Two links pull on the trigger of a fish hook remover, and this pin joins them to it. The trigger has two cheeks, each 1.5 mm thick and 7.6 mm over their outer faces. The links are 1.2 mm thick and lie just inside the cheeks, with 2 mm free between them. All four holes are 3.1 mm.

The trigger swings inside a housing only 8 mm wide, so there is 0.2 mm to spare on each side. The links turn about 29 degrees against the trigger at every squeeze, and together pull with up to 1,320 N. The pin must stay in place by itself, also before the trigger goes into its housing. A tool can reach it between the links. Expect salt water and no oil. Yearly need: 200,000.

With 0.2 mm to spare on each side, no head fits outside the cheeks. The pin is therefore flush, 7.6 mm long, and is held from the middle: once it is in, the 2 mm between the links is staked flat to 3.8 x 2.1 mm. That is wider than the 3.1 mm holes, so the pin can't leave either way, and it keeps the links apart.

The shank is 3 mm 304 wire. Each end carries 660 N: 93 MPa in shear, and in bending 660 × 1.45 mm / 2.65 mm³ = 361 MPa. Soft 304 yields at about 230 MPa, so I extrude the pin from 3.4 mm wire, which hardens it. I expect about 600 MPa, to be tested. Both ends have a 0.2 mm lead-in for threading through four holes.

CAD program (OpenSCAD, mm):

```openscad
// Link pin. Flush with the trigger's cheeks. Its flattened middle holds it in, and the links apart.

$fn = 96;

sheet = 1.5;
body_width = 11;
nested_width = body_width - 2 * (sheet + 0.2);  // trigger and jaw, with their side play in the body
link_sheet = 1.2;
link_play = 0.1;
pinch = [3.8, 2.1];  // the middle of the link pin, pressed flat between the links
rivet_d = 3;
lead_in = 0.2;
links_apart = nested_width - 2 * (sheet + link_play + link_sheet);
pinched = true;

module rivet() {
    hull() {
        cylinder(h = nested_width, d = rivet_d - 2 * lead_in, center = true);
        cylinder(h = nested_width - 2 * lead_in, d = rivet_d, center = true);
    }
}

module slot(length, width) {
    hull()
        for (side = [-1, 1])
            translate([side * (length - width) / 2, 0])
                circle(d = width);
}

module pin() {
    if (pinched) {
        difference() {
            rivet();
            cylinder(h = links_apart, r = rivet_d, center = true);
        }
        linear_extrude(height = links_apart, center = true)
            slot(pinch[0], pinch[1]);
    } else {
        rivet();
    }
}

pin();
```
